- Job: the plug end of a removable camera on a sewer crawler. It locates the camera, carries it and seals its contacts.
- Datum: front face of the carrier's socket, on the camera's axis; z ahead.
- Socket: 40 mm bore to z = -9.8, then 34 mm to z = -15. A 3 mm key pin stands 5 mm proud, 23.3 mm above the axis. Three M4 screws come in radially at z = -5.5, from both sides and below.
- Contacts: a sealed ring socket, 16 mm flange 5 mm high, M8 x 0.75 stem 7 mm long; its face must lie at z = -12.5.
- Camera body: end face at z = 11, 56 mm outside; 51 mm plain bore to z = 13.5, then M50 x 1 inside.
- Load: 31 N m of bending from the camera's weight and a push on its tip.
- 5 m of water; changed by crews in the field.
- 150 a year.

Bending decides how the collar sits. A flange 53 mm across bears on the socket's face, and a 40 mm step, 9.5 mm long, fills the bore. If the head is pushed down, the flange pivots on its lower edge and the two side screws hold it: 31 N m / 26.5 mm / 2 = 585 N each, which an M4 bears in shear.

The nose steps down to 33.9 mm and carries the O-ring. That step lets the ring pass the larger bore untouched, and it puts the lock screws on the wet side of the seal. Their threads are blind, so water goes no further.

A 3.1 mm hole takes the key pin, and the camera fits only one way round. The contact socket screws into a 7 mm web and lies recessed in the nose, safe from knocks.

At the other end an M50 x 1 thread, with an O-ring groove at its root, joins the camera's body. The collar is turned from 6061 aluminium.

CAD program (FreeCAD, mm):

```python
"""Camera collar."""

import math

import FreeCAD as App
import Part
from FreeCAD import Vector

SEAT_W = 2
SOCKET_R, SOCKET_DEPTH, LOCK_Z, LOCK_ANGLES = 20, 9.5, -5.5, (0, 180, 270)
SOCKET_SEAL_R = 17
SOCKET_SEAL_Z = -12.5
SOCKET_FLOOR = -15
SOCKET_KEY = (0, 23.3)
CONTACT_H = 5
CONTACT_THREAD = 7
CONTACT_T = 3
CONTACT_PINS = 0.5
CONTACT_SEAT = 1
CONTACT_Z = SOCKET_FLOOR - CONTACT_SEAT + CONTACT_T + CONTACT_PINS + CONTACT_H
COLLAR_R = 26.5
COLLAR_END = 11
SLIDE = 0.02
NOSE_GROOVE = (SOCKET_SEAL_R - 1.2, SOCKET_SEAL_Z - SEAT_W / 2, SOCKET_SEAL_Z + SEAT_W / 2)  # radius, from, to
CAMERA_COLLAR = [(9, SOCKET_FLOOR + 0.3, 0.5), (SOCKET_SEAL_R - 0.05, SOCKET_FLOOR + 0.3, 0.3), (SOCKET_SEAL_R - 0.05, NOSE_GROOVE[1]),
                 NOSE_GROOVE[:2], NOSE_GROOVE[::2], (SOCKET_SEAL_R - 0.05, NOSE_GROOVE[2]), (SOCKET_SEAL_R - 0.05, -SOCKET_DEPTH),
                 (SOCKET_R - SLIDE, -SOCKET_DEPTH, 0.6), (SOCKET_R - SLIDE, 0), (COLLAR_R, 0, 0.4),
                 (COLLAR_R, COLLAR_END), (24.3, COLLAR_END), (24.3, COLLAR_END + 2.2), (25, COLLAR_END + 2.2), (25, 19, 0.7),
                 (21, 19, 0.5), (21, 8), (17, 8), (17, CONTACT_Z + CONTACT_THREAD), (4, CONTACT_Z + CONTACT_THREAD), (4, CONTACT_Z), (9, CONTACT_Z)]


def chamfered(section):
    """The corners of a section, with its chamfers worked in."""
    corners = []
    for k, p in enumerate(section):
        for q in (section[k - 1], section[(k + 1) % len(section)]) if len(p) > 2 else ():
            share = p[2] / math.dist(p[:2], q[:2])
            corners.append((p[0] + (q[0] - p[0]) * share, p[1] + (q[1] - p[1]) * share))
        if len(p) == 2:
            corners.append(p)
    return corners


def section(profile):
    points = [Vector(r, 0, z) for r, z in chamfered(profile)]
    return Part.Face(Part.makePolygon(points + points[:1]))


def radial(angle, radius, z):
    """A place on a round piece, looking outward."""
    a = math.radians(angle)
    outward = Vector(math.cos(a), math.sin(a), 0)
    return outward * radius + Vector(0, 0, z), outward


def holes(places, diameter, depth):
    return [Part.makeCylinder(diameter / 2, depth, point, -normal) for point, normal in places]


collar = section(CAMERA_COLLAR).revolve(Vector(0, 0, 0), Vector(0, 0, 1), 360)
collar = collar.cut(holes([(Vector(*SOCKET_KEY, 0), Vector(0, 0, -1))], 3.1, 6))
collar = collar.cut(holes([radial(a, SOCKET_R, LOCK_Z) for a in LOCK_ANGLES], 4, 8))

result = collar
Part.show(result)
```
